This hanger suspends a curtain opener from a shallow U-track: 15 mm or more wide inside, just over 7 mm high, with a slot of 6.5 to 8 mm in its floor. At the top, a turning 2 mm axle carries a 6.4 mm wheel on each side, their inner faces 3.1 mm from the middle. Below, it plugs into a socket 8.2 x 6.2 mm; from the tooth of the socket's latch, 4 mm wide, the socket runs 13.1 mm down and 17.9 mm up, and the axle belongs about 48 mm up, adjustable in 3 mm steps. It carries 26 N downward and 10 N along the track, and 100,000 are made a year.

The hanger must pass a narrow slot, yet stay stiff below it. I mould it in PA6, parted in its middle plane, with two slides for the axle's bearing.

The stem is 8 x 6 mm, 0.1 mm clear a side in the socket. Eight teeth at 3 mm pitch run up both edges, so it can be plugged in either way round. A channel leaves a 1.6 mm web and keeps the walls even. With 10 N at the axle, 30 mm above the socket, the bending stress is highest at the root of the top tooth, 5 mm inside the socket: about 250 / 18 = 14 MPa.

At a shoulder 7.6 mm below the axle, the stem gives way to an oval neck, 5.6 mm across the slot and 5.2 mm along it. That clears the narrowest slot by 0.45 mm a side.

The neck ends in a barrel 5.4 mm in diameter and 6 mm long, smaller than the wheels, so it clears the track's floor. Its 2.2 mm bore lets the axle turn.

The model, in CadQuery:

```python
"""Low T hanger. Its origin is the middle of the stem's foot: x across the track, y up, z along the track.
The latch's tooth catches the stem at y = 15, which puts the axle 47.3 above that tooth."""

import cadquery as cq

RUNNING = 0.2  # play of a moulded hole on its pin
STEM_HALF = 4
STEM_ROOT = 3
STEM_THICK = 3
CHANNEL_HALF = 1.75
WEB = 1.6
TOOTH_PITCH, STEM_TEETH = 3, 8
TRACK_AXIS = 62.3
T_HALF = 3
T_AXLE = dict(d=2, length=12.9, head_d=3.2, head=0.6)
STEM_DRAFT = 0.5
CHANNEL_DRAFT = 1


def mirrored(points):
    """A drafted half of the stem's thickness from the points of its right half."""
    left = [(-x, y) for x, y in reversed(points)]
    return cq.Workplane("XY").polyline([*points, *left]).close().extrude(STEM_THICK, taper=STEM_DRAFT)


def stem(top, channel_end):
    """The toothed stem with its channel."""
    body = mirrored([(STEM_HALF, 0), (STEM_HALF, TOOTH_PITCH)])
    slope = (STEM_HALF - STEM_ROOT) / (TOOTH_PITCH - 0.5)
    for k in range(1, STEM_TEETH + 2):
        root = k * TOOTH_PITCH
        end = root + TOOTH_PITCH if k <= STEM_TEETH else top
        # each flank runs on 1 mm into the tooth below
        body = body.union(
            mirrored([(STEM_ROOT - slope, root - 1), (STEM_HALF, root + TOOTH_PITCH - 0.5), (STEM_HALF, end)])
        )
    body = body.mirror("XY", union=True)

    channel_start = TOOTH_PITCH - 0.4
    channel = (
        cq.Workplane("XY", origin=(0, (channel_start + channel_end) / 2, STEM_THICK))
        .rect(2 * CHANNEL_HALF, channel_end - channel_start)
        .extrude(WEB - 2 * STEM_THICK, taper=CHANNEL_DRAFT)
    )
    return body.cut(channel)


shoulder = 54.7
neck = (
    cq.Workplane("XZ", origin=(0, shoulder - 0.5, 0))
    .ellipse(2.8, 2.6)
    .extrude(-(TRACK_AXIS - shoulder + 0.5))
)
axle_plane = cq.Workplane("YZ", origin=(0, TRACK_AXIS, 0))
head = axle_plane.circle(5.4 / 2).extrude(T_HALF, both=True)
bore = axle_plane.circle((T_AXLE["d"] + RUNNING) / 2).extrude(T_HALF, both=True)

hanger = stem(shoulder, shoulder - 1.8).union(neck).union(head).cut(bore)

result = hanger
```
